- Covers the wire openings on top of a motor housing, and grips the power and brake leads.
- Datum: a point on the flat housing top, y rearward, z up.
- Housing: M2 threads, 4.4 mm deep, at (±15.3, −6.3) and (±15.3, 5.3); a 14 × 7.5 mm opening at (5, −3) for the phases; an 8 × 6 mm one at (−8, 3.5) for the brake; an earth screw at (8.5, 3.8).
- A 1 mm rubber gasket lies between, to be squeezed to 0.8 mm.
- Leads of 7.5 and 6 mm leave forward. Rubber bushes 4.9 mm long, 10.9 and 8.9 mm across, seal them under M12 × 1 and M10 × 1 nuts, which have eight flats, 13.5 and 12 mm across.
- A brake connector, 4.4 × 3.6 × 8.8 mm, lies inside.
- The 24 V brake wires must be kept from the 230 V phases.
- At most 30 mm high. IP65, flame-retardant; 30,000 yearly.

The hood holds live 230 V cores, so an insulating V0 plastic suits it better than metal. PA6-GF30 is stiff enough for gland threads, and moulding gives both rooms and both barrels at once.

The barrels are parallel, so one slide forms them. They stand 16.4 mm apart, which leaves about 2.6 mm between the nuts' corners. Each has a moulded bore 10 mm deep for bush and nut, which is then tapped. The larger keeps 1.6 mm of wall outside its thread.

A 1.4 mm wall at x = −3.1 splits the inside, with the phases and earth on one side and the brake connector on the other.

The body is 37 × 18 mm and 17.3 mm high, with 2 mm side walls. The roof thins to 1.3 mm at its sides, and 0.8 to 1 mm stands round the screw heads. Collars 0.8 mm high surround the four screws and meet the housing, so the gasket is squeezed by 20 % and no more, as long as the screws don't crush them. At 0.12 N m a screw pulls about 300 N, or 45 MPa on its collar's 6.6 mm², which the plastic bears; three times that torque could crush it. The screws seat 11.5 mm above the hood's base, in open corners at the front and wells at the rear.

The part in CadQuery (millimetres):

```python
"""Cable hood. z = 0 is its base, 0.8 mm above the datum on the housing top."""

from math import radians, tan
import cadquery as cq

FRAME = 60
CLEAR = {2: 2.4, 2.5: 2.9, 3: 3.4}
GASKET_GAP = 0.8
HOOD_STOP_D = 3.8
HOOD_W = 37
HOOD_L = 18
HOOD_H = 17.3
HOOD_WALL = 2
HOOD_SCREWS, HOOD_SEAT = [(x * 15.3, y) for x in (1, -1) for y in (-6.3, 5.3)], 11.5
POWER_X, BRAKE_X, BARREL_Z, BARREL_L, BARREL_BLEND = 8.7, -7.7, 8.4, 14, 0.4
BARRIER_X, BARRIER_T = -3.1, 1.4  # a wall in the hood keeps the 24 V of the brake from the phases
POWER_D, LEAD_D = 7.5, 6
LARGE_GLAND = dict(thread=12, barrel=15.2, lead=POWER_D)  # M12 x 1
SMALL_GLAND = dict(thread=10, barrel=13, lead=LEAD_D)  # M10 x 1
GLAND_PITCH = 1
GLAND_DEPTH = 10
GLAND_THREAD_L = 6.5


def lean(depth, angle):
    """How far a wall with this draft moves over this depth."""
    return depth * tan(radians(angle))


def rounded(points, width, length, radius):
    """Rounded rectangles, centred on the points."""
    return cq.Sketch().push(points).rect(width, length).reset().vertices().fillet(radius)


def turned(x, *points):
    """A round piece from its half section (r, depth), with its mouth at depth 0."""
    mouth = (x, -HOOD_L / 2 - BARREL_L, BARREL_Z)
    return cq.Workplane("XY", origin=mouth).polyline(points).close().revolve(360, (0, 0, 0), (0, 1, 0))


def barrel(gland, x, length, blend):
    """A gland's barrel; it flares toward its root."""
    r, root = gland["barrel"] / 2, gland["barrel"] / 2 + lean(length, 1)
    return turned(x, (0, 0), (r - 0.3, 0), (r, 0.3), (root - lean(3, 1), length - 3), (root + blend, length), (0, length))


def gland_bore(gland, x, length):
    """The room of bush and nut, and the lead's way on behind it."""
    r, way = (gland["thread"] - GLAND_PITCH) / 2, gland["lead"] / 2 + 0.2
    return turned(x, (0, 0), (r + 0.05, 0), (r - 0.05, GLAND_DEPTH), (way + 0.1, GLAND_DEPTH), (way, length), (0, length))


def gland_thread(gland, x):
    r = gland["thread"] / 2
    return turned(x, (0, 0), (r, 0), (r, GLAND_THREAD_L), (0, GLAND_THREAD_L))


def across(*points, width=FRAME):
    """A side view (y, z), drawn out along X."""
    return cq.Workplane("YZ").polyline(points).close().extrude(width / 2, both=True)


HOOD_GLANDS = [(LARGE_GLAND, POWER_X), (SMALL_GLAND, BRAKE_X)]


def hood_room():
    front, back = -HOOD_L / 2, HOOD_L / 2
    side = HOOD_W / 2 - HOOD_WALL
    left, right = BARRIER_X - BARRIER_T / 2, BARRIER_X + BARRIER_T / 2
    columns = (
        cq.Workplane("XY")
        .placeSketch(rounded([(x * 1.08, y + 1.3 * y / abs(y)) for x, y in HOOD_SCREWS], 8.2, 8.4, 2.4))
        .extrude(HOOD_H, taper=-1)
    )
    return (
        cq.Workplane("XY")
        .moveTo((left - side) / 2, 0)
        .rect(left + side, HOOD_L - 2 * HOOD_WALL)
        .moveTo((right + side) / 2, 0)
        .rect(side - right, HOOD_L - 2 * HOOD_WALL)
        .extrude(HOOD_H, taper=1)
        .cut(columns)
        .intersect(across((front, 0), (back, 0), (back, 12), (0, 14.5), (front, 14.5)))
    )


def hood_moulding():
    front, back = -HOOD_L / 2, HOOD_L / 2
    body = cq.Workplane("XY").placeSketch(rounded([(0, 0)], HOOD_W, HOOD_L, 0.8)).extrude(HOOD_H, taper=1)

    # the roof falls to the rear, and its middle is crowned
    fall = across(
        (front - 2, -2), (back + 1, -2), (back + 1, 11), (back - 2, 15.2), (0, HOOD_H + 0.2), (front + 1.4, HOOD_H + 0.2),
        (front - 2, 14.5),
    ).edges("|X").fillet(1)
    crown = (
        cq.Workplane("XZ")
        .polyline([(-HOOD_W, -2), (HOOD_W, -2), (HOOD_W, 15), (13.5, 15.9), (10, HOOD_H + 0.3), (-10, HOOD_H + 0.3),
                   (-13.5, 15.9), (-HOOD_W, 15)])
        .close()
        .extrude(HOOD_L, both=True)
    )
    body = body.intersect(fall).intersect(crown).cut(hood_room())

    # the front screws lie in open corners, the rear ones in wells
    wells = (
        cq.Workplane("XY", origin=(0, 0, HOOD_SEAT))
        .pushPoints([(x, y) for x, y in HOOD_SCREWS if y > 0])
        .circle(2.05)
        .extrude(HOOD_H, taper=-1)
    )
    corners = (
        cq.Workplane("XY", origin=(0, 0, HOOD_SEAT))
        .placeSketch(rounded([(x * 1.13, y - 2) for x, y in HOOD_SCREWS if y < 0], 8.1, 8.1, 2.05))
        .extrude(HOOD_H, taper=-1)
    )
    stops = cq.Workplane("XY").pushPoints(HOOD_SCREWS).circle(HOOD_STOP_D / 2).extrude(-GASKET_GAP, taper=1)
    holes = (
        cq.Workplane("XY", origin=(0, 0, -GASKET_GAP))
        .pushPoints(HOOD_SCREWS)
        .circle(CLEAR[2] / 2)
        .extrude(HOOD_SEAT + GASKET_GAP, taper=0.55)
    )
    body = body.cut(wells).cut(corners).union(stops).cut(holes)

    for gland, x in HOOD_GLANDS:
        body = body.union(barrel(gland, x, BARREL_L + 0.6, BARREL_BLEND))
        body = body.cut(gland_bore(gland, x, BARREL_L + HOOD_L / 2))
    return body


result = hood_moulding()
for gland, x in HOOD_GLANDS:
    result = result.cut(gland_thread(gland, x))
```
